The short-circuit release of a breaker pole is a coil that pulls an iron plunger 5.7 mm in diameter. This part returns the magnetic flux outside the coil. All positions are from the coil's axis.

- The coil, of enamelled wire, is 14.2 mm in diameter and 13.3 mm long over the wire. Both leads leave sideways in the same direction, toward live strips 7.3 mm from the axis; keep 1 mm off them.
- At one end a fixed iron core has a neck 4 mm in diameter to be located here, with a 7 mm collar inside.
- At the other end an insulating tube, 8.4 mm outside, slides in with the plunger running in it.
- The shell leaves 17.6 mm along the axis, 8.7 mm from the axis on the side away from the leads, and 15 mm across, but only 12.6 mm between the ribs that hold the part's legs.
- The release must still hold when the coil gives 875 ampere-turns, and must act by 1,750.

We need 1,500,000 a year; the part goes over the brazed coil from the side.

A U-shaped strip closes the flux path on three sides and leaves the fourth open for the leads, so it can be pushed over a coil that is already brazed. It is stamped and bent from DC01, a soft low-carbon steel that carries flux well and costs little. Zinc keeps off rust.

The strip is 1.2 mm thick, which makes the U 17.4 mm long outside and 15 mm inside. That leaves 1.7 mm in all beside the coil. The legs end 6.1 mm from the axis, at least 1.2 mm from the live strips.

A width of 12.4 mm gives the back 14.9 mm² of section and leaves 1.95 mm of steel on each side of the larger hole. That hole is 8.5 mm, for the tube; the plunger runs through it, so flux enters the plunger across little more than the tube's wall. The other hole, 4.1 mm, locates the core's neck, and the core's collar bears on the leg's inner face.

The model, in OpenSCAD:

```openscad
// Yoke. The coil's axis runs along y, at x = COIL_X and z = 0; the origin is the middle of the breaker pole's seat on its rail.

$fn = 96;

PLAY = 0.1;
COIL_X = -35.2;
YOKE_X = [-43.2, -29.1];
YOKE_Y = 4.2;
YOKE_T = 1.2;
YOKE_R = 0.6;
YOKE_W = 12.4;
YOKE_SPAN = 15;
YOKE_ENDS = [YOKE_Y - YOKE_T / 2, YOKE_Y + YOKE_SPAN + YOKE_T / 2];  // centre lines of the two arms
NECK_D = 4;
BOBBIN_D = 8.4;
YOKE_HOLES = [NECK_D + PLAY, BOBBIN_D + PLAY];

// The rectangle between the bend centres, running on past the open end.
module bend_centres() {
    r = YOKE_R + YOKE_T / 2;
    translate([YOKE_X[0] + r, YOKE_ENDS[0] + r])
        square([YOKE_X[1] - YOKE_X[0], YOKE_ENDS[1] - YOKE_ENDS[0] - 2 * r]);
}

// A bent strip seen on edge.
module strip_outline() {
    intersection() {
        difference() {
            offset(r = YOKE_R + YOKE_T) bend_centres();
            offset(r = YOKE_R) bend_centres();
        }
        translate([YOKE_X[0] - YOKE_T, YOKE_ENDS[0] - YOKE_T])
            square([YOKE_X[1] - YOKE_X[0] + YOKE_T,
                    YOKE_ENDS[1] - YOKE_ENDS[0] + 2 * YOKE_T]);
    }
}

difference() {
    linear_extrude(height = YOKE_W, center = true)
        strip_outline();
    for (i = [0, 1])  // for core and bobbin
        translate([COIL_X, YOKE_ENDS[i], 0])
            rotate([90, 0, 0])
                cylinder(d = YOKE_HOLES[i], h = 2 * YOKE_T, center = true);
}
```
